Vapour rises through a round neck at the top of a diffusion pump's jet stack. This part closes the stack, turns the vapour down into a ring-shaped jet, and acts as the spring that clamps the stack.

Heights are from the tops of the three spacers that carry it.
- Neck: 150 mm outside, ending at −18. The slot round it must be 5 wide, and the jet must leave downwards and outwards, 30° from the axis.
- Spacers: flat tops from radius 57 to 72.5, outer faces at 79.5.
- Centre: a 12 rod. An M12 nut stands with its top at −0.3; a 24 washer and a nut above pull the part down to it. This must load the stack with about 200 N.
- Room: a cooled hood surrounds it, with an inside radius of 98 at +43 and 122 at −82.
- Vapour near 230 °C, vacuum, solvent washing.
- 60 a year, made without press dies.

The thickness comes from the clamp. Pulled down at its centre, the disc dishes and bears on the spacers' inner edges, at radius 57, while the skirt keeps its rim, at radius 80, nearly level. Pressed down 0.3 on spacers that don't give, such a disc pushes back with 16π × 0.3 × D ÷ (57² × (2 − 57² ÷ 80²)), which is 34 × 0.3 × D ÷ 57². For 2 mm steel D is 200,000 × 2³ ÷ 10.9 = 147,000 N·mm, so the force would be about 460 N, over twice the 200 N asked. I therefore use 1.5 sheet: D goes with the cube of the thickness and is 62,000 N·mm, so the force is about 195 N. The lower nut stops the travel, so the force doesn't depend on how hard the upper nut is tightened.

I spin it from DC01 over a former, which needs no dies, and plate it with nickel against rust.

The skirt's bore is 160, which gives the 5 slot and 0.5 of play over the spacers. It hangs upright to 34 below the disc, overlapping the neck by 16, then flares at 30° for about 40 to aim the jet. The edge is about 203 across and stays some 18 inside the hood. The centre hole is 12.5, a close fit on the rod.

The part in build123d (millimetres):

```python
"""Jet cap."""

from math import cos, radians, sin
from build123d import *

JET_T = 1.5  # sets the clamp's force, about 195 N; 2 would give 460
JET_GAP = 5
JET_LIFT = 18
JET_BEND = 6
FLARE = 30
SKIRT_L = 40
TOP_JET = (75, 885)
ROD_D = 12


def polar(r, angle, *z):
    return (r * cos(radians(angle)), r * sin(radians(angle)), *z)


def mandrel(corners, bend=JET_BEND):
    """The inside of a spun piece, from its centre to its rim."""
    with BuildLine() as line:
        FilletPolyline(*corners, radius=bend)
    return line.wire()


def nozzle(wall_r, step_z):
    """The seating step's corner and the flared skirt that overhangs the tier below."""
    r, (down, out) = wall_r + JET_GAP, polar(SKIRT_L, FLARE)
    return [(r, step_z), (r, step_z - 2 * JET_LIFT), (r + out, step_z - 2 * JET_LIFT - down)]


def jet_cap_line():
    return mandrel([(ROD_D / 2 + 0.25, 0), *nozzle(TOP_JET[0], 0)])


inside = jet_cap_line()
t = JET_T

with BuildPart() as p:
    with BuildSketch(Plane.XZ):
        make_face(inside.offset_2d(t, side=Side.LEFT).edges())
    revolve(axis=Axis.Z)

result = p.part
```
